- Job: when a hand screw is raised, first take a spring's force off a swinging arm, then lift the arm.
- Datum: a downward-facing shoulder on the vertical screw, where its diameter drops from 10 mm to an M8 thread.
- A knob with a 14 mm hub seats on the same thread, 17 mm below the shoulder.
- With the screw down, the arm's top is 2.7 mm above datum and its underside 9.3 mm below. The arm has a fork with an 18 mm slot round the screw; each prong is 8 mm wide.
- A spring cup rests on the fork. It is flat below, 26 mm across, with a 10.2 mm bore.
- The screw rises 6 mm. The cup must leave the arm before the arm is lifted, and the arm must then rise at least 2 mm.
- Loads: 142 N from the cup, about 40 N from the arm.
- Dusty; 200 a year.

Two things have to happen in order within 6 mm, and one stepped piece on the screw can do both. Its neck ends at the shoulder, 2.7 mm below the cup, so the cup leaves the arm after 2.7 mm. Its flange starts 3.7 mm below the arm and touches it 1 mm later. The remaining 2.3 mm lift the arm.

The neck is 14 mm across. It passes the 18 mm slot with 2 mm each side and still supports the cup round its 10.2 mm bore. The flange is 30 mm across, so it reaches 6 mm under each prong, and 4 mm thick. The total length of 17 mm fills the space between shoulder and knob, which clamp the spool.

It is turned from brass bar, tapped M8 right through and parted off. Brass slides well on the aluminium arm, and the loads are small. The cup is brass too, which is a poor pair for sliding, but it turns with the spool once it rests on it.

The model, in CadQuery:

```python
"""Lift spool, flange down.

z = 0 is its lower face, on the knob; the brief's datum, the screw's shoulder, is at z = 17.
ARM_Z, ARM_TOP, SEAT_Z, POST_Z and SPOOL_Z are heights above the floor, with the screw down.
"""

import cadquery as cq

PITCH = {2.5: 0.45, 3: 0.5, 4: 0.7, 5: 0.8, 6: 1, 8: 1.25, 10: 1.5, 12: 1.75}  # metric coarse threads
ARM_Z = 76
ARM_T = 12
SEAT_Z = 124
SEAT_POCKET = (23.5, 4)
POST_TURNS = 4
CUP_DROP = 2.7
SPOOL_NECK, SPOOL_D, SPOOL_T, SPOOL_GAP = 14, 30, 4, 3.7
ARM_TOP = ARM_Z + ARM_T
POST_Z = SEAT_Z + SEAT_POCKET[1] - POST_TURNS * PITCH[10]
POST_SHOULDER = POST_Z - ARM_TOP + CUP_DROP
SPOOL_Z = ARM_Z - SPOOL_GAP - SPOOL_T

top = POST_Z - POST_SHOULDER - SPOOL_Z
spool = (
    cq.Workplane("XY")
    .circle(SPOOL_D / 2)
    .extrude(SPOOL_T)
    .faces(">Z")
    .edges()
    .chamfer(0.5)
    .faces(">Z")
    .workplane()
    .circle(SPOOL_NECK / 2)
    .extrude(top - SPOOL_T)
    .faces(">Z")
    .edges()
    .chamfer(0.5)
    .faces(">Z")
    .workplane()
    .hole(8)
)

result = spool
```
